Each front castor of an indoor transport robot hangs under a carrier that ties it into the chassis. Take the castor's swivel axis and its top face as the datum. The castor has a 60 x 60 mm top plate, 2.5 mm thick, with 6.6 mm holes on a 48 mm square. Its wheel trails the swivel axis by 26 mm and pushes up with as much as 700 N. A chassis rib stands 84 mm inboard and a bulkhead 109 mm behind. From above, a 2 mm wall comes down at 45°, passing 47 mm from the axis on the side of the corner between rib and bulkhead. Outer covers leave 34 mm outboard and 6 mm above the castor's top face. We build 150 robots a year with two carriers each.

With only 6 mm of height, the carrier has to be a plain plate. I take 5 mm S235, laser cut to 116 x 142 mm and welded along the rib, the bulkhead and the slanting wall.

That wall makes the plate strong enough. The castor's axis then stands only 47 mm from a support, and its wheel, when it swings away from the wall, 26 mm further: 700 x 73 = 51 N m. Over 100 mm of the weld line, 5 mm plate has a section modulus of 417 mm³, which gives 123 MPa, about half of the 235 MPa at which S235 yields.

Nuts would not fit under the cover, so the four holes on the 48 mm square are tapped M5 straight into the plate, with six threads each. Screws come up from below through the castor's holes, and their tips must stay within the last millimetre above the plate. The plate ends 32 mm outboard of the axis, 2 mm short of the cover, and 33 mm ahead. The free front corner is rounded to 6 mm.

CAD program (build123d, mm):

```python
"""Castor bridge.

The castor's swivel axis stands at x = 158, y = -121, and its top face at z = 84.
Outboard is +x, ahead is -y and up is +z.
"""

from build123d import *

SIDES = (1, -1)  # left, right
PLATE_T = 4
BULKHEAD_Y = -8
RIB_X = 70
CASTOR_X = 158
CASTOR_Y = -121
CASTOR_H = 84
CASTOR_HOLES = 48
BRIDGE_T = 5


def grid(dx, dy, z=0):
    return [Pos(a * dx / 2, b * dy / 2, z) for a in SIDES for b in SIDES]


FLIP = Rot(180, 0, 0)
CASTORS = [Pos(s * CASTOR_X, CASTOR_Y, CASTOR_H) for s in SIDES]
CASTOR_SCREWS = [c * p * FLIP for c in CASTORS for p in grid(CASTOR_HOLES, CASTOR_HOLES, -2.5)]
CUT = Mode.SUBTRACT


def outline(plane, corners):
    """A sketch through corners (u, v), rounded where a corner is (u, v, radius)."""
    with BuildSketch(plane) as sketch:
        Polygon(*[c[:2] for c in corners], align=None)
        for u, v, r in (c for c in corners if len(c) == 3):
            fillet(sketch.vertices().sort_by_distance((u, v, 0))[0], r)
    return sketch.sketch


def prism(plane, start, end, corners, mode=Mode.ADD):
    extrude(outline(plane.offset(start), corners), end - start, dir=plane.z_dir, mode=mode)


def rod(places, d, start, end, mode=Mode.ADD):
    with Locations(*[p * Pos(0, 0, (start + end) / 2) for p in places]):
        Cylinder(d / 2, abs(end - start), mode=mode)


def holes(places, d, depth, above=0):
    rod(places, d, -depth, above, CUT)


XY = Plane.XY

with BuildPart() as plate:
    prism(XY, CASTOR_H, CASTOR_H + BRIDGE_T, [(RIB_X + PLATE_T, BULKHEAD_Y - PLATE_T), (190, BULKHEAD_Y - PLATE_T), (190, CASTOR_Y - 33, 6),
                                              (RIB_X + PLATE_T, CASTOR_Y - 33)])
    holes(CASTOR_SCREWS, 5, 12)

result = plate.part
```
